Closes the left wheel well of a floor robot from above and limits the wheel's swing. Datum: robot's centre on the floor; x outboard, y rearward, z up; mm.

- Chassis: rim at z 29, round a well from x 83.8 to 120.4 and y −39.4 to 19.7, which runs on to y 31.8 as far out as x 103.3; screw bosses at (77, −18), (77, 16), (112, 26.5), (113, −70).
- Tyre: 60 x 15 at x 94, axle at y −8, z 30.
- Gearbox arm: x 102.4 to 119, radius 21 round the axle, rising to z 61.4 at the front. It pivots at y −50, z 25 and drops 20° from the running position, where it must stop against 9 N.
- Motor: 24.4 across at y −49, z 48, reaching inboard past x 72.
- The arm's finger, 5 across, x 102.4 to 118.3 with its peg, moves from y −48, z 70.3 to y −32.6, z 66.9, where the drop must end.
- Spring: eye at (112, 15, 62), pulls 4.9 N forward.
- Lift switch: on z 64 at (89, −25.5), holes 6.5 apart along x.
- Pivot pin ends at x 121.9 and must stay in.
- Top shell: underside at z 72 within 107 mm of the robot's centre, z 74.6 beyond.
- 100,000 a year.

Most of this piece is clearance, so I start from what moves. A high arch covers tyre and motor, with its top at 64 mm. A lower box at 55 mm covers the gearbox. Walls are 1.8 mm ABS. Notches let the motor out inboard and the arm's high front through the lower roof, so the cover still lifts straight off its tool and straight onto the robot.

Both stops are moulded in. A rib under the roof ends at 51 mm, where the gearbox barrel meets it in the running position. The finger's slot ends in the shape of the hanging finger, so the two meet on a face and not on an edge.

The spring's post is 5.4 mm across and starts at the lower roof, 7 mm below the pull: 4.9 x 7 / 15 mm³ = 2.3 MPa, low enough to keep creep small. A tab stands 0.2 mm off the pivot pin's end and keeps it in. The switch gets one peg and one screw hole.

The part in build123d (millimetres):

```python
"""Left wheel cover."""

import functools
import math
from build123d import *

WALL = 2
THIN = 1.8
DRAFT = 0.6
PLAY = 0.2  # between the tab and the pivot pin's end
TINY_PILOT, TINY_BOSS = 1.35, 4
LARGE_PILOT, LARGE_CLEAR, LARGE_BOSS = 2.05, 2.9, 5.4
SWITCH_PITCH = 6.5  # between the mounting holes
TYRE_D = 60
AXLE_Y = -8
AXLE_Z = TYRE_D / 2
WELL_X, WELL_Y, WELL_Z = (83.8, 103.3, 120.4), (-39.4, 19.7, 31.8), 29
CASE_X = 102.4
BARREL_R = 21
PIVOT_AT = (-42, -5)
PIVOT_L = 22
PIVOT_X = 99.9
DROP = 20
FINGER_AT, FINGER_D, FINGER_ROOT = (-40, 40.3), 5, ((-41, 28.3), 3.6)
SPRING_X = 112
ANCHOR_Y = 15
ANCHOR_TOP = 66.5
HOOD_Z, GEAR_ROOF_Z, HOOD_FRONT = 64, 55, -66
HOOD_SCREWS, HOOD_TAB = [(77, -18), (77, 16), (112, 26.5), (113, -70)], 2.6
LIFT_SWITCH_X = 89
LIFT_GAP = 4.6
PEG_D = 1.9  # locates the lift switch


def polar(r, angle, about=(0, 0)):
    return about[0] + r * math.cos(math.radians(angle)), about[1] + r * math.sin(math.radians(angle))


def bearing(a, b):
    return math.degrees(math.atan2(b[1] - a[1], b[0] - a[0]))


def lean(height):
    """How far a drafted face moves over that height."""
    return height * math.tan(math.radians(DRAFT))


def dropped(point):
    """Where a point of the wheel's arm lies when the wheel hangs."""
    return polar(math.dist(PIVOT_AT, point), bearing(PIVOT_AT, point) - DROP, PIVOT_AT)


PIVOT_Y, PIVOT_Z = AXLE_Y + PIVOT_AT[0], AXLE_Z + PIVOT_AT[1]
LIFT_SWITCH_Y = AXLE_Y + dropped(FINGER_AT)[0] + FINGER_D / 2 + LIFT_GAP


def oblong(x0, x1, y0, y1, r=0):
    with BuildSketch() as sketch:
        with Locations(((x0 + x1) / 2, (y0 + y1) / 2)):
            if r:
                RectangleRounded(abs(x1 - x0), abs(y1 - y0), r)
            else:
                Rectangle(abs(x1 - x0), abs(y1 - y0))
    return sketch.sketch


def belt(*circles, grow=0):
    """The outline drawn taut round circles (centre, radius), given anticlockwise."""
    circles = [(c, r + grow) for c, r in circles]
    runs = list(zip(circles, circles[1:] + circles[:1]))
    normals = [bearing(a, b) - math.degrees(math.acos((ra - rb) / math.dist(a, b))) for (a, ra), (b, rb) in runs]
    with BuildSketch() as sketch:
        with BuildLine():
            for k, ((a, ra), (b, rb)) in enumerate(runs):
                sweep = (normals[k] - normals[k - 1]) % 360
                ThreePointArc(*[polar(ra, normals[k - 1] + sweep * t, a) for t in (0, 0.5, 1)])
                Line(polar(ra, normals[k], a), polar(rb, normals[k], b))
        make_face()
    return sketch.sketch


def drafted(sketch, z0, z1, draft=DRAFT, on=Plane.XY):
    """The sketch (or several) extruded from z0 to z1; it narrows toward z1."""
    faces = [f for s in (sketch if isinstance(sketch, list) else [sketch]) for f in s.faces()]
    solids = extrude(faces, abs(z1 - z0), taper=draft, mode=Mode.PRIVATE).solids()
    return [on.location * Pos(0, 0, z0) * (s if s.center().Z * (z1 - z0) > 0 else s.mirror(Plane.XY)) for s in solids]


def prism(sketch, z0, z1, draft=DRAFT, mode=Mode.ADD, on=Plane.XY):
    add(drafted(sketch, z0, z1, draft, on), mode=mode)


def pocket(sketch, z0, z1, draft=DRAFT, on=Plane.XY):
    prism(sketch, z0, z1, draft, Mode.SUBTRACT, on)


def pegs(places, d, z0, z1, draft=DRAFT, on=Plane.XY):
    """Round posts of diameter d at z0 that narrow toward z1."""
    high, tip = abs(z1 - z0), d / 2 - abs(z1 - z0) * math.tan(math.radians(draft))
    planes = [Plane((x, y, z0), x_dir=(0.6, 0.8, 0), z_dir=(0, 0, z1 - z0)) for x, y in places]
    return [on.location * (Solid.make_cone(d / 2, tip, high, p) if draft else Solid.make_cylinder(d / 2, high, p)) for p in planes]


def posts(places, d, z0, z1, draft=DRAFT, on=Plane.XY):
    add(pegs(places, d, z0, z1, draft, on))


def holes(places, d, z0, z1, draft=0, on=Plane.XY):
    add(pegs(places, d, z0, z1, draft, on), mode=Mode.SUBTRACT)


def pilots(places, d, z0, z1):
    """Cored holes for tapping screws; they have that size 4 mm in."""
    holes(places, d + lean(8), z0, z1, DRAFT)


def switch_holes(x, y):
    """A screw goes through the inboard one, a peg into the other."""
    return [(x - SWITCH_PITCH / 2, y), (x + SWITCH_PITCH / 2, y)]


def finger_outline():
    return belt((FINGER_AT, FINGER_D / 2), FINGER_ROOT)


def hood(inset, low):
    """The wheel cover's outside, or with an inset its room: an arch over tyre and motor, and a lower box over the gear case."""
    inner, step, outer = WELL_X[0] - 1.9 + inset, WELL_X[1] + 1.9 - inset, WELL_X[2] + 1.7 - inset
    front, radius, centre = HOOD_FRONT + inset, 38 - inset, (-4.2, HOOD_Z - 38)
    with BuildSketch() as side_view:
        with Locations(centre):
            Circle(radius)
        add(oblong(front - 1, centre[0], 0, HOOD_Z - inset))
    with BuildPart() as body:
        prism(oblong(inner, step, front, WELL_Y[2] + 9), low, HOOD_Z + 1)
        prism(side_view.sketch, inner - 1, step + 1, 0, Mode.INTERSECT, Plane.YZ)
        prism(oblong(inner, outer, front, WELL_Y[1] + 1.9 - inset), low, GEAR_ROOF_Z - inset)
    return body.part


def motor_notch():
    return drafted(oblong(WELL_X[0] - 5, WELL_X[0] + 1, HOOD_FRONT + 2.6, -27.5), WELL_Z - 1, HOOD_Z - 3)[0]


def arm_notch():
    return drafted(oblong(WELL_X[1] - 2, WELL_X[1] + 3, HOOD_FRONT + 2.2, -21.8), GEAR_ROOF_Z - 3, HOOD_Z - THIN - 0.01)[0]


@functools.cache
def make_left_wheel_cover():
    switch_screw, switch_peg = switch_holes(LIFT_SWITCH_X, LIFT_SWITCH_Y)
    hanging = Pos(PIVOT_Y, PIVOT_Z) * Rot(0, 0, -DROP) * Pos(-PIVOT_AT[0], -PIVOT_AT[1]) * finger_outline()
    with BuildPart() as cover:
        add(hood(0, WELL_Z))
        prism([belt((at, 3.6), (polar(6, way, at), 3.7)) for at, way in zip(HOOD_SCREWS, (0, 0, -90, 90))], WELL_Z, WELL_Z + HOOD_TAB, 0)
        add(hood(THIN, WELL_Z - 1), mode=Mode.SUBTRACT)
        add([motor_notch(), arm_notch()], mode=Mode.SUBTRACT)
        pocket(oblong(CASE_X - 0.6, WELL_X[2] - 0.6, HOOD_FRONT + 2.3, -32.2), HOOD_Z + 1, GEAR_ROOF_Z - 2.5)  # the arm's finger comes through here
        pocket(hanging, CASE_X - 0.55, WELL_X[1] + 3, 0, Plane.YZ)  # and stops on the slot's end
        pocket(oblong(WELL_X[1] + 2.2, WELL_X[2] - 0.7, -34, -22), GEAR_ROOF_Z + 1, GEAR_ROOF_Z - 2.5, 0)
        prism(oblong(CASE_X + 3, CASE_X + 14, AXLE_Y - 1, AXLE_Y + 1), GEAR_ROOF_Z - 1, AXLE_Z + BARREL_R - 0.01, 0)  # the arm's upper stop
        keeper = PIVOT_X + PIVOT_L + PLAY  # a tab keeps the pivot pin in its lugs
        prism(oblong(keeper - 1.4, keeper + 1.6, PIVOT_Y - 3, PIVOT_Y + 3), WELL_Z, WELL_Z + WALL)
        prism(oblong(keeper, keeper + 1.6, PIVOT_Y - 3, PIVOT_Y + 3), WELL_Z, PIVOT_Z - 2)
        posts([(SPRING_X, ANCHOR_Y)], LARGE_BOSS, GEAR_ROOF_Z, ANCHOR_TOP)
        posts([switch_peg], PEG_D, HOOD_Z, HOOD_Z + 2.8, 0)
        posts([switch_screw], TINY_BOSS, HOOD_Z - 1, HOOD_Z - 5)
        holes([switch_screw], TINY_PILOT + lean(5), HOOD_Z - 5, HOOD_Z, DRAFT)
        pilots([(SPRING_X, ANCHOR_Y)], LARGE_PILOT, ANCHOR_TOP, GEAR_ROOF_Z)
        holes(HOOD_SCREWS, LARGE_CLEAR, WELL_Z, WELL_Z + HOOD_TAB)
    return cover.part


result = make_left_wheel_cover()
```
